This part links the output cup of a strain wave gear to the tool flange of an industrial arm, and helps to hold the joint's crossed roller bearing. Distances run from the cup's outer face, toward the tool.

- Cup: boss Ø27.2 with six M3 screws on Ø19, which reach about 4.4 mm past that face; a 0.2 mm friction shim lies on it. A centring spigot of Ø11 stands out 1.2 mm.
- Bearing: 20 × 36 × 8, from 8.1 to 16.1. Its inner ring is split, Ø27 outside, and must be squeezed endwise.
- Flange: its Ø20 journal fills the ring from 12.1 on. It has three M5 screws on Ø11 and two 4 mm dowels on Ø14, the first dowel midway between two M5 screws and the second 120° round from it.
- One M5 screw lies midway between two M3 screws.
- Torque: 34 N m at peak.
- 300 a year.

Screws come in from both ends of a piece only 11.6 mm long, so the threads have to be short. That asks for steel: in 42CrMo4, 5 mm of M3 and 6.5 mm of M5 thread are enough. Aluminium would want about two diameters, and the M5 holes would then break into the recess at the back.

It is turned from bar. The Ø26 body bears on the bearing's inner ring and stays clear of the outer one. The Ø20 journal is 3.7 mm long and stops 0.3 mm short of the flange's, so the three M5 screws close on the ring and not on each other's faces.

A recess of Ø11, 1.5 mm deep, takes the cup's spigot with room at its floor.

If the screws' friction ever slips, the two dowels take the peak: 34,000 / (2 × 7) = 2,430 N each. Over 4 × 4 mm of hole wall that is 152 N/mm².

The model, in CadQuery:

```python
"""Tool hub. z = 0 is its back face, on the friction shim: 0.2 past the cup's outer face. z runs toward the tool."""

import cadquery as cq

PITCH = {2.5: 0.45, 3: 0.5, 4: 0.7, 5: 0.8, 6: 1, 8: 1.25}
TAP_DRILL = {2.5: 2.05, 3: 2.5, 4: 3.3, 5: 4.2, 6: 5, 8: 6.8}
DRILL_POINT = 0.182
GRIP = 0.01  # interference of a dowel or a bearing's outer ring, taken off its hole; each also stands on a shoulder or floor
NIP = 0.3  # gap left between two clamping pieces, so that they close on the bearing ring between them at any of its widths
FRICTION_SHIM = 0.2

BOSS_BORE, BOSS_CIRCLE, BOSS_COUNT = 11, 19, 6
TOOL_ROLLER = (20, 36, 8)
TOOL_SEAT = 37.5
CUP_END = TOOL_SEAT + 21.4
TOOL_ROLLER_AT = 67
TOOL_HUB_AT, TOOL_HUB_D = CUP_END + FRICTION_SHIM, 26
TOOL_HUB_L = TOOL_ROLLER_AT + 4 - NIP - TOOL_HUB_AT
SHOULDER = TOOL_ROLLER_AT - TOOL_HUB_AT
EDGE = 0.3
RECESS = 1.5


def turn(points):
    """Revolves the half section (r, z) about the z axis."""
    return cq.Workplane("XZ").polyline(points).close().revolve(360, (0, 0, 0), (0, 1, 0))


def stepped_hole(d, depth, core, end):
    """A hole down from z = 0, with its drilled core and drill point below."""
    return turn([
        (0, 2),
        (d / 2, 2),
        (d / 2, -depth),
        (core / 2, -depth),
        (core / 2, -end),
        (0, -end - DRILL_POINT * core),
    ]).val()


def tap(size, depth):
    return stepped_hole(size, depth, TAP_DRILL[size], depth + 2 * PITCH[size])


def ream(size, depth):
    return stepped_hole(size, depth, round(size - 0.2, 1), depth + 1)


r_hub, r_seat, r_bore = TOOL_HUB_D / 2, TOOL_ROLLER[0] / 2, BOSS_BORE / 2
hub = turn([
    (r_bore + EDGE, 0),
    (r_hub - EDGE, 0),
    (r_hub, EDGE),
    (r_hub, SHOULDER - EDGE),
    (r_hub - EDGE, SHOULDER),
    (r_seat, SHOULDER),
    (r_seat, TOOL_HUB_L - EDGE),
    (r_seat - EDGE, TOOL_HUB_L),
    (0, TOOL_HUB_L),
    (0, RECESS),
    (r_bore, RECESS),
    (r_bore, EDGE),
])

back = cq.Plane(origin=(0, 0, 0), xDir=(1, 0, 0), normal=(0, 0, -1))
front = cq.Plane(origin=(0, 0, TOOL_HUB_L), xDir=(1, 0, 0), normal=(0, 0, 1))

cup_tap = tap(3, 5)
flange_tap = tap(5, 6.5)
flange_dowel = ream(4 - GRIP, 4)

cup_taps = (
    cq.Workplane(back)
    .polarArray(BOSS_CIRCLE / 2, 0, 360, BOSS_COUNT)
    .eachpoint(lambda loc: cup_tap.moved(loc), True)
)
flange_taps = (
    cq.Workplane(front)
    .polarArray(11 / 2, 30, 360, 3)
    .eachpoint(lambda loc: flange_tap.moved(loc), True)
)
# they clock the flange and carry its torque
flange_dowels = (
    cq.Workplane(front)
    .polarArray(14 / 2, 90, 120, 2)
    .eachpoint(lambda loc: flange_dowel.moved(loc), True)
)

for holes in (cup_taps, flange_taps, flange_dowels):
    for hole in holes.vals():
        hub = hub.cut(cq.Workplane(obj=hole))

result = hub
```
